- A robot joint's brake catches a hardened star wheel on the motor shaft. The star has to slip under load, and one of these washers lies on each side of it as the rubbing partner.
- Shaft: 38 mm across, with one flat 18 mm from the axis. The washer must turn with it.
- Star: ground steel, with a rubbing face from 38.3 to 53 mm across.
- A spring presses the stack with 1,200 N. The star should slip at 4.4 to 7.7 N·m in MoS2 paste, at a friction of 0.08 to 0.14.
- Axial room for each washer: 1 mm at most.
- Slip happens only in brake stops, but it must stay repeatable for years.
- Quantity: 160 a year.

The washer needs a steady friction against hardened steel and must not gall when the paste runs thin. Phosphor bronze does that.

The outside is 53 mm, the same as the star's face, so the whole face can rub: 1,200 N on 1,054 mm² is 1.1 MPa on average. Two faces at a mean radius of 22.8 mm give 2 × 0.08 × 1,200 × 0.0228 = 4.4 N·m, and 7.7 at a friction of 0.14, as asked.

The hole is a D, 38.2 mm across with its flat 18.1 mm from the centre. That leaves 0.1 mm all round the shaft, and the flat drives the washer, so slip stays on the ground faces and not on the shaft.

The blank is laser cut from sheet 1 mm thick and ground on both faces to 0.8. Grinding removes the cut's burr and makes the faces flat, which keeps the slip torque even round the turn.

The model, in build123d:

```python
"""Large friction washer."""

import math
from collections import namedtuple
from types import SimpleNamespace
from build123d import *

GAP = 0.5
LEAD = 0.5
PRESS, SLIDE = 0.012, 0.012  # interference of a bearing ring that turns (m5, N6); play of a ring that stands (H7) and of a hub (g6)
SEAM_SLANT = 14
CARRIER_RIM = 3
STANDOFF = 15
BOARD = 1.6
READ_HEAD = 0.9
READ_GAP = 0.4
DISC = 1.2
RING_RESERVE = 0.2
OUTPUT_DISC = 1.5
RING_SHIM = 0.5
RING_NUT = 2.5
RING_GAP = READ_HEAD + READ_GAP
WAVE_HUB = 12
PRELOAD_ROOM = 1
STAR = 2.2
WASHER = 0.8
CLUTCH_SHIM = 0.2
PIN_HEIGHT = 4.5
Socket = namedtuple("Socket", "name neck spigot grip band wall screw length count cord")
LARGE_SOCKET = Socket("Large", 146, 130, 14, 13.5, 10, 5, 16, 8, 1.5)


def joint_sizes(**given):
    """A joint's levels along z, from the output (below) to the cap; its branch runs along +x at z = 0."""
    j = SimpleNamespace(**given)
    j.mouth = GAP - j.out
    j.output = j.mouth + j.seal[1] + 1.2
    j.face = j.output + j.reducer[0]
    j.seat = j.face + j.reducer[1]
    j.rear = j.seat + j.reducer[2]
    j.lip = j.rear + 2
    j.front = j.lip + PRELOAD_ROOM
    j.web = j.front + j.bearing[2]
    j.motor = j.web + 1
    j.ledge = j.motor + j.stator[2] + 3
    j.deck = j.ledge + CARRIER_RIM
    j.under, j.back = j.ledge - 2, j.ledge - 3
    j.star = j.deck + PIN_HEIGHT - STAR / 2
    j.pack = j.star + STAR + WASHER
    j.clip = j.pack + j.spring[1] + CLUTCH_SHIM
    j.tail = j.bearing[0] - 2
    j.pocket_floor = j.stator[0] / 2 + 3.5
    j.board = j.deck + STANDOFF
    j.motor_ring, j.output_ring = j.board - RING_GAP - DISC, j.board + BOARD + RING_GAP
    j.shaft_end, j.tube_end = j.motor_ring - RING_RESERVE, j.output_ring + OUTPUT_DISC + RING_NUT + LEAD
    j.neck, j.tube_step, j.keyway = j.tube[0] - 1, j.output_ring - RING_SHIM, j.output_ring - RING_SHIM / 2
    j.dish = j.output - j.plate
    j.room = j.d - 2 * j.wall
    j.circle = j.room - 10
    j.boss = j.bearing[1] + 6
    j.brake = j.clutch / 2 + 6.5
    j.leads = max((j.stator[0] + j.stator[1]) / 4, j.brake + 4)
    j.seam = j.socket.neck / 2 + 2.5 - j.d / 2 * math.tan(math.radians(SEAM_SLANT))
    j.cap_seat = j.ledge - 2 * j.cap_screw[0] + j.cap_screw[1]
    return j


LARGE = joint_sizes(name="Large", size=32, d=150, out=87, branch=89, cap=85, cap_edge=12, blend=10, wall=4.5, socket=LARGE_SOCKET, pocket=56,
                    seal=(142, 6), reducer=(7, 22, 12), reducer_d=140, pilot=110, ring=104, fixed_screws=(130, 5, 30, 12), output_screws=(80, 8, 16, 8), plate=8,
                    stator=(115, 70, 40), bearing=(40, 52, 7), tube=(25, 21), tube_bearing=(25, 32, 4), disc=44.5, pole=2, carrier_play=0.1,
                    cap_screw=(4, 50), cap_angles=(30, 90, 150, 210, 270, 330), post_angles=(60, 180, 300), brake_angle=120, clutch=53, spring=(1.1, 1.4, 2.45), preload=(6, 1.7), bridge=(36, -34, 90))
CIRCLIPS = {38: (36, 1.75, 4.2, 5.8), 28: (26.6, 1.5, 3.2, 4.7), 23: (22, 1.2, 2.9, 4.3)}  # DIN 471: groove, thickness, width, lug
UP = (0, 0, 1)
CUT = Mode.SUBTRACT
Groove = namedtuple("Groove", "d z wide")


def drill(holes):
    """Takes these holes out of the part that is being built."""
    tools = []
    for h in holes:
        r, cone = h.d / 2, h.depth - 0.3 * h.d
        mouth = [(h.tap / 2, 1), (h.tap / 2, -h.thread), (r, -h.thread)] if h.tap else [(h.sink / 2 + 0.3, 0.3), (r, r - h.sink / 2)] if h.sink else [(r, 1)]
        section = Face(Wire.make_polygon([(x, 0, z) for x, z in [(0, mouth[0][1]), *mouth, (r, -cone), (0, -h.depth)]]))
        tools.append(Plane(h.at, z_dir=-Vector(h.along)) * Solid.revolve(section, 360, Axis.Z))
    add(tools, mode=CUT)


def plate(flat, thick, holes=()):
    with BuildPart() as part:
        extrude(flat, thick, dir=UP)
        if holes:
            drill(holes)
    return part.part


def shaft_seats(j):
    """Ground for the wave generator and the two bearings: diameter, from, to."""
    edge = 1.5 * (j.tail - hub_groove(j).d) + 0.2  # beyond the groove, to DIN 471
    return [(j.tail - SLIDE, hub_groove(j).z - edge, j.rear), (j.bearing[0] + PRESS, j.rear, j.web), (j.bearing[0] + PRESS, j.back, j.star - WASHER)]


def shaft_flats(j):
    """x of each flat, and from where to where: they drive the wave generator and the friction washers."""
    r = j.bearing[0] / 2
    return [(r - 2, shaft_seats(j)[0][1] - 1, j.rear), (r - 2, j.star - WASHER, j.shaft_end + 1)]


def hub_groove(j):
    d, thick, *_ = CIRCLIPS[j.tail]
    return Groove(d, j.rear - WAVE_HUB - thick, thick + 0.1)


def d_hole(d, flat):
    with BuildSketch() as hole:
        Circle(d / 2)
        split(bisect_by=Plane.YZ.offset(flat), keep=Keep.BOTTOM)
    return hole.sketch


def washer_flat(j):
    with BuildSketch() as flat:
        Circle(j.clutch / 2)
        add(d_hole(j.tail + 0.2, shaft_flats(j)[1][0] + 0.1), mode=CUT)
    return flat.sketch.face()


j = LARGE

result = plate(washer_flat(j), WASHER)
```
